Five times a year we need the piece that tightens the bed's drive belt in a 3D printer. It hangs under the bed plate; measure from the middle of the plate's underside, x forward and z up. One M3 screw with a washer holds it from above, through a slot that lets the screw stand anywhere from x 12 to 17. The GT2 belt, 6 mm wide, comes from the front with its pitch line at z -24.9, teeth down, and pulls with up to 60 N. An M3 x 35 screw, its head at x -24 on a fixed block that ends at x -3, runs forward along x at z -12 and draws this piece rearward.

The piece has to grip a belt end, slide, and then stay put. It is a PETG block 21 x 14 x 30 mm, printed on its side so that the toothed slot opens upward and needs no support.

The slot runs the whole length and holds about ten teeth, at 6 N each. It is open on one side, so the belt can be pushed in before tightening.

The tightening screw meets an M3 insert in the rear face at x 3. From its head at x -24 the 35 mm screw reaches x 11, so a clearance hole goes on through the block behind the insert. With the holding screw at x 16 there are 6 mm between the blocks. The slot allows 4 mm of tightening, so they never meet.

A second insert, in a hole 6 mm deep in the top, takes the holding screw. This hole ends 4 mm above the tightening screw's, so the two don't meet.

The model, in build123d:

```python
"""Y belt tensioner."""

import math
from build123d import *

FRONT, REAR, RIGHT, LEFT, UP, DOWN = (Vector(v) for v in ((1, 0, 0), (-1, 0, 0), (0, 1, 0), (0, -1, 0), (0, 0, 1), (0, 0, -1)))
CUT = Mode.SUBTRACT
M3_FREE = 3.4
INSERT_D = 4
INSERT_L = 4
BELT_W, BELT_PITCH, PULLEY_TEETH = 6, 2, 16
BELT_BACK, BELT_LAND, BELT_TIP = 0.4, -0.25, -0.95  # from the pitch line
PULLEY_R = PULLEY_TEETH * BELT_PITCH / (2 * math.pi)
Y_BELT_Z = 41
DECK_Z = 71
ANCHOR_GAP, ANCHOR_END, ANCHOR_H, ANCHOR_PULL_Z = 3, 24, 30, -12
TENSIONER_SCREW = 16


def place(at, z=UP, x=None):
    """Puts a piece's origin at a point, with its z axis along z and its x axis along x."""
    return Plane(Vector(at), x_dir=x, z_dir=z).location


def block(x0, x1, y0, y1, z0, z1, mode=Mode.ADD):
    with Locations(((x0 + x1) / 2, (y0 + y1) / 2, (z0 + z1) / 2)):
        Box(abs(x1 - x0), abs(y1 - y0), abs(z1 - z0), mode=mode)


def boss(at, way, d, length, mode=Mode.ADD):
    with Locations(place(at, way)):
        Cylinder(d / 2, length, align=(Align.CENTER, Align.CENTER, Align.MIN), mode=mode)


def bore(at, way, d, depth, lead_in=0.0):
    boss(at, way, d, depth, CUT)
    if lead_in:
        with Locations(place(at, way)):
            Cone(d / 2 + lead_in, d / 2, lead_in, align=(Align.CENTER, Align.CENTER, Align.MIN), mode=CUT)


def prism(axis, start, end, corners, mode=Mode.ADD):
    """An outline of (y, z), (x, z) or (x, y) corners, extruded along "x", "y" or "z"."""
    plane, way = {"x": (Plane.YZ.offset(start), FRONT), "y": (Plane.XZ.offset(-start), RIGHT), "z": (Plane.XY.offset(start), UP)}[axis]
    with BuildSketch(plane) as face:
        Polygon(*corners, align=None)
    extrude(face.sketch, amount=abs(end - start), dir=way * math.copysign(1, end - start), mode=mode)


def belt_teeth(middles):
    """The toothed side of a straight belt, as (along, from the pitch line) corners."""
    return [(s + u, h) for s in middles for u, h in ((-0.6, BELT_LAND), (-0.3, BELT_TIP), (0.3, BELT_TIP), (0.6, BELT_LAND))]


def belt_grip(first_tooth, last_tooth):
    """The outline of a toothed slot that holds a belt's end."""
    teeth = [(s, h - 0.1) for s, h in belt_teeth(range(first_tooth, last_tooth + 1, BELT_PITCH))]
    return [*teeth, (teeth[-1][0], BELT_BACK + 0.1), (teeth[0][0], BELT_BACK + 0.1)]


def belt_anchor(x0, x1):
    """A block under the bed carriage with a toothed slot for one end of the belt."""
    run = Y_BELT_Z + PULLEY_R - DECK_Z
    with BuildPart() as anchor:
        block(x0, x1, -6, 8, -ANCHOR_H, 0)
        prism("y", -6, BELT_W / 2 + 0.2, [(s, run + h) for s, h in belt_grip(2 * (x0 // 2) - 1, x1 + 2)], CUT)
        bore((x0, 0, ANCHOR_PULL_Z), FRONT, M3_FREE, x1 - x0)
    return anchor.part


with BuildPart() as tensioner:
    add(belt_anchor(ANCHOR_GAP, ANCHOR_END))
    bore((TENSIONER_SCREW, 0, 0), DOWN, INSERT_D, INSERT_L + 2)
    bore((ANCHOR_GAP, 0, ANCHOR_PULL_Z), FRONT, INSERT_D, INSERT_L + 1)

result = tensioner.part
```
